This is the detachable right side of a robot's upper arm, taken off to fit the elbow housing and a motor; sizes run from the elbow axis, x forward, z up the arm, y left of its middle. On a flat joint at y −50 the arm has M6 threads at x/z −47/−124, 25/−124, −53/−192 and 19/−192 and 5 mm pins at −54/−154 and 26/−162; a bearing journal, centred by the elbow's reducer, brings an 84.85 mm spigot and a 100 mm flange seated at y −58 with eight M3 on 93, an egg-shaped cover seats at y −98 with six M4, and a motor's 49 mm end at −14/−159 reaches y −68.5. A stop key 8 mm wide, 59 mm below the axis and 10° to the rear, pushes along its slot with 3.5 kN. Two M6 at 1.8/−70.4 and −25.8/−65.5 hold it on a face at y −60, and two M3 at −8.5/−86.5 and −8.5/−95.5 hold a tie bracket there; a 3 mm gauge pin that sets the elbow's zero passes at 55.5/−17, and the arm's lower cover reaches up to z −251; wires pass through the journal, coolant splashes the outside, and the yearly need is 300.

The cheek is a shell that carries a bearing and a stop, and continues the arm's skin. Sand-cast A356 gives that shape with 5.5 mm walls and leaves metal only where something is fastened.

- **One set-up for the joint face, the journal's bore and the pin holes.** The journal takes its centre from the elbow's reducer and has 0.15 mm of play in the bore, so the bore may lie at most 0.07 mm off that axis.
- **Journal seat 8 mm thick.** It runs from the joint face to the flange and is bored 85 mm.
- **Pad 10 mm thick round the stop key.** If the slot's end takes the whole push, it bears 3500 / (8 × 10) = 44 MPa, which the casting stands. The tie bracket's two M3 holes are blind, drilled 7 mm deep with 6 mm of thread: the M3 x 6 screws reach only 4.5 mm in. At 9 mm deep they would leave a skin of 1 mm, which the drill's point nearly breaks, and a through hole would let coolant in from the elbow's side.
- **M6 bosses 19 mm across, with 23 mm of metal under the heads.** They run out to the skin, so the screws go in from outside.
- **Opening of 54 x 102 mm behind the motor.** Its end stands inside the shell, and the encoder's plug has room below it in the opening.
- **Rim 12 mm wide at y −98.** The egg-shaped cover seals on it, and the large opening gives access to the key, journal and wires.
- **Flange sealant on the joint face.** Coolant would creep between bare faces to the motor and wires, so the joint takes sealant before the cheek is screwed on, and afresh whenever the cheek has been off. The flanges of journal and key take it too. Their screw holes run through to the wet gap at the elbow, and the joint's four M6 holes lead from the skin into the arm, so all these screws go in with threadlocker, and a rubber plug closes the gauge pin's hole.

The part in CadQuery (millimetres):

```python
"""Elbow cheek.

The origin lies on the shoulder axis (J2), 450 below the elbow axis (J3): z here is the brief's z plus 450.
Flange sealant goes on the joint face, and under the flanges of journal and key.
"""

import math
import cadquery as cq

FAR = 700  # beyond any piece
ARM_LENGTH = 450
J3_XZ = (0, ARM_LENGTH)
PITCH = {3: 0.5, 4: 0.7, 6: 1.0}
CLEARANCE = {6: 6.6}
COUNTERBORE = {6: 11}
LEAD_IN = 0.5
ZERO_PIN = 3
KEY_W, KEY_NOSE, KEY_PLAY = 8, 24, 0.1  # stop key of J3: width, length of the nose, play in the cheek
KEY_SCREW = (10, 14)
BUFFER = 16
BUFFER_W = 7
BRACKET_SCREWS = [(9.5, -4.5), (9.5, 4.5)]
BRACKET_XZ = (-18, 359)
# z, then the section's u0, u1, half, end_crown, side_crown, corner
ARM = [(0, -87, 87, 56.5, 2.8, 1, 3), (50, -82, 71, 54.5, 3, 2, 6), (100, -75, 48.5, 54, 4, 3, 10), (150, -70.5, 37, 60, 4, 4, 12),
       (200, -68, 32, 72, 4.5, 4, 13), (250, -65, 31.5, 86, 5, 4, 13), (300, -63.5, 36, 95, 5, 4, 12), (350, -64.5, 45, 97, 5.5, 3, 9),
       (400, -68.5, 61, 97, 6, 1.5, 5), (450, -72.5, 72.5, 97, 6.8, 0.5, 1.5)]
ARM_WALL = 5.5
ELBOW_GAP = 50
EGG_Y = 98
CHEEK_FOOT = 200
EGG_R, EGG_SIDE, EGG_LENGTH, EGG_TILT = 63.5, [(53.5, -60), (34, -102)], 120, 9.5
EGG_SCREWS = [(0, 58), (57.3, 9), (-57.3, 9), (47.5, -59), (-47.5, -59), (0, -113)]
EGG_RIM, EGG_RIM_Y = 12, 85
CHEEK_SCREWS, CHEEK_DOWELS = [(-47, 326), (25, 326), (-53, 258), (19, 258)], [(-54, 296), (26, 288)]
J3_BELT_CENTRES = (84 - 20) * 5 / 2  # HTD belt of 84 teeth, pitch 5, on two pulleys of 20
J3_BELT_ANGLE = -95
J3_JOURNAL, J3_JOURNAL_Y = (68, 85, 100, 4), -58  # bore, spigot, flange, flange thickness
J3_STOP_R, J3_STOP_ANGLE = 59, -100
J3_ZERO = (58, -17)
CHEEK_PAD = [(-45, 415), (-43, 380), (-22, 349), (-2, 349), (25, 386), (25, 415)]  # under the stop key and the tie bracket
PAD_Y = J3_JOURNAL_Y - 2


def polar(r, angle, centre=(0, 0)):
    return centre[0] + r * math.cos(math.radians(angle)), centre[1] + r * math.sin(math.radians(angle))


def side(y, xz=(0, 0), angle=0):
    """Sketches on it read (x, z); its normal points to the right."""
    return cq.Workplane("XZ", origin=(xz[0], y, xz[1])).transformed(rotate=(0, 0, angle))


def slab(y, z):
    """All that lies to the right of y and above z."""
    return cq.Workplane("XY").box(2 * FAR, FAR, FAR, centered=(True, False, False)).translate((0, y - FAR, z))


def barrel(z, u0, u1, half, end_crown, side_crown, corner, wall=0):
    """A link's section: four crowned sides with round corners; with wall, the room inside it."""
    u0, u1, half = u0 + wall, u1 - wall, half - wall
    a, b, h = u0 + end_crown, u1 - end_crown, half - side_crown
    outline = (
        cq.Workplane("XY", origin=(0, 0, z))
        .moveTo(b, -h)
        .threePointArc((u1, 0), (b, h))
        .threePointArc(((a + b) / 2, half), (a, h))
        .threePointArc((u0, 0), (a, -h))
        .threePointArc(((a + b) / 2, -half), (b, -h))
        .close()
    )
    face = cq.Face.makeFromWires(outline.val())
    return face.fillet2D(max(corner - wall, 3) if wall else corner, face.Vertices())


def arm_body(wall=0):
    """A loft through barrel sections. The upper end closes round, by half a turn of its section."""
    sections = [barrel(*row, wall) for row in ARM]
    body = cq.Solid.makeLoft([section.outerWire() for section in sections])
    behind = cq.Solid.makeBox(FAR, 2 * FAR, 2 * FAR, cq.Vector(-FAR, -FAR, -FAR))
    half = sections[-1].intersect(behind).Faces()[0]
    end = cq.Solid.revolve(half, 180, cq.Vector(0, 0, ARM_LENGTH), cq.Vector(0, 1, ARM_LENGTH))
    return cq.Workplane(obj=body).union(cq.Workplane(obj=end))


def egg(y, length, inset=0):
    """The elbow covers' outline about J3, its small end downward, drawn out to the right from y and then tilted."""
    r, ((x1, y1), (x2, y2)) = EGG_R - inset, EGG_SIDE
    flank = [(r, 0), (x1 - 0.95 * inset, y1 + 0.3 * inset), (x2 - 0.8 * inset, y2 + 0.6 * inset)]
    return (
        side(y, J3_XZ)
        .moveTo(r, 0)
        .threePointArc((0, r), (-r, 0))
        .spline([*((-x, y) for x, y in flank[1:]), (0, inset - EGG_LENGTH), *flank[::-1]],
                tangents=[(0, -1), (0, 1)], includeCurrent=True)
        .close()
        .extrude(length)
        .rotate((0, 0, ARM_LENGTH), (0, -1, ARM_LENGTH), -EGG_TILT)
    )


def elbow_cheek_skin():
    return (
        arm_body()
        .intersect(slab(-ELBOW_GAP, CHEEK_FOOT + 0.3))
        .union(egg(-EGG_RIM_Y, EGG_Y - EGG_RIM_Y))
    )


def elbow_cheek_room():
    floor = -ELBOW_GAP - ARM_WALL
    motor_xz = polar(J3_BELT_CENTRES, J3_BELT_ANGLE, J3_XZ)
    room = (
        arm_body(ARM_WALL)
        .intersect(slab(floor, CHEEK_FOOT + 8))
        .cut(slab(-EGG_RIM_Y, 322))
        .cut(side(-40).pushPoints(CHEEK_SCREWS).circle(19 / 2).extrude(70))
        .cut(side(-40).pushPoints(CHEEK_DOWELS).circle(14 / 2).extrude(ELBOW_GAP + 14 - 40))
        # journal's seat, pad
        .cut(side(-40, J3_XZ).circle((J3_JOURNAL[2] + 8) / 2).extrude(-40 - PAD_Y))
        .cut(side(-40).polyline(CHEEK_PAD).close().extrude(-40 - PAD_Y))
        .union(side(-30, motor_xz).rect(54, 102).extrude(-30 - (floor - 5)).edges("|Y").fillet(20))
        .union(side(-30, J3_XZ).circle((J3_JOURNAL[1] - 5) / 2).extrude(-30 - (floor - 8)))
        .union(egg(-EGG_RIM_Y + 5, EGG_Y + 10 - EGG_RIM_Y + 5, EGG_RIM))
    )
    return cq.Workplane(obj=max(room.solids().vals(), key=lambda s: s.Volume()))


def stop_slot():
    """The key's way through the cheek, an arc about J3 with round ends."""
    r, w = J3_STOP_R, KEY_W + KEY_PLAY
    half = math.degrees((KEY_NOSE / 2 + BUFFER - BUFFER_W / 2) / r)
    inner, outer = r - w / 2, r + w / 2
    return (
        side(-ELBOW_GAP, J3_XZ, J3_STOP_ANGLE)
        .moveTo(*polar(outer, -half))
        .threePointArc((outer, 0), polar(outer, half))
        .threePointArc(polar(w / 2, half + 90, polar(r, half)), polar(inner, half))
        .threePointArc((inner, 0), polar(inner, -half))
        .threePointArc(polar(w / 2, -half - 90, polar(r, -half)), polar(outer, -half))
        .close()
        .extrude(-ELBOW_GAP - PAD_Y)
    )


def journal_seat():
    """The flange's face and the spigot's bore, with its lead-in at the joint face."""
    bore, flange = J3_JOURNAL[1] / 2, (J3_JOURNAL[2] + 1) / 2
    return (
        cq.Workplane("XY", origin=(0, 0, ARM_LENGTH))
        .polyline([(0, PAD_Y - 0.5), (bore, PAD_Y - 0.5), (bore, PAD_Y), (flange, PAD_Y), (flange, J3_JOURNAL_Y),
                   (bore, J3_JOURNAL_Y), (bore, -ELBOW_GAP - LEAD_IN), (bore + LEAD_IN, -ELBOW_GAP), (0, -ELBOW_GAP)])
        .close()
        .revolve(360, (0, 0), (0, 1))
    )


def drilled(part, plane, points, *steps):
    """Holes in steps of (diameter, depth), the depth along the plane's normal. Threads are drawn at their major diameter."""
    for d, depth in steps:
        part = part.copyWorkplane(plane).pushPoints(points).circle(d / 2).cutBlind(depth)
    return part


cheek = elbow_cheek_skin().cut(elbow_cheek_room()).cut(stop_slot()).cut(journal_seat())

# journal screws, tapped through
cheek = drilled(cheek, side(J3_JOURNAL_Y, J3_XZ), [polar(93 / 2, 45 * k) for k in range(8)], (3, -9))
# stop screws, tapped through
outward, sideways = KEY_SCREW
cheek = drilled(cheek, side(PAD_Y, J3_XZ, J3_STOP_ANGLE), [(J3_STOP_R + outward, s * sideways) for s in (1, -1)], (6, -12))
# J3 zero
cheek = drilled(cheek, side(-ELBOW_GAP, J3_XZ), [polar(*J3_ZERO)], (ZERO_PIN, ARM_WALL + 1), (ZERO_PIN - 0.2, ARM_WALL + 2))
# cheek screws
cheek = drilled(cheek, side(-ELBOW_GAP - 23), CHEEK_SCREWS, (CLEARANCE[6], -23), (COUNTERBORE[6], 25))
# dowels
cheek = drilled(cheek, side(-ELBOW_GAP), CHEEK_DOWELS, (5, 9), (4.8, 10))
# cover screws
cheek = drilled(cheek, side(-EGG_Y, J3_XZ, -EGG_TILT), EGG_SCREWS, (4, -8), (4 - PITCH[4], -8 - 2 * PITCH[4]))
# bracket screws, blind: the elbow's side is wet
cheek = drilled(cheek, side(PAD_Y, BRACKET_XZ), BRACKET_SCREWS, (3, -6), (3 - PITCH[3], -6 - 2 * PITCH[3]))

result = cheek
```
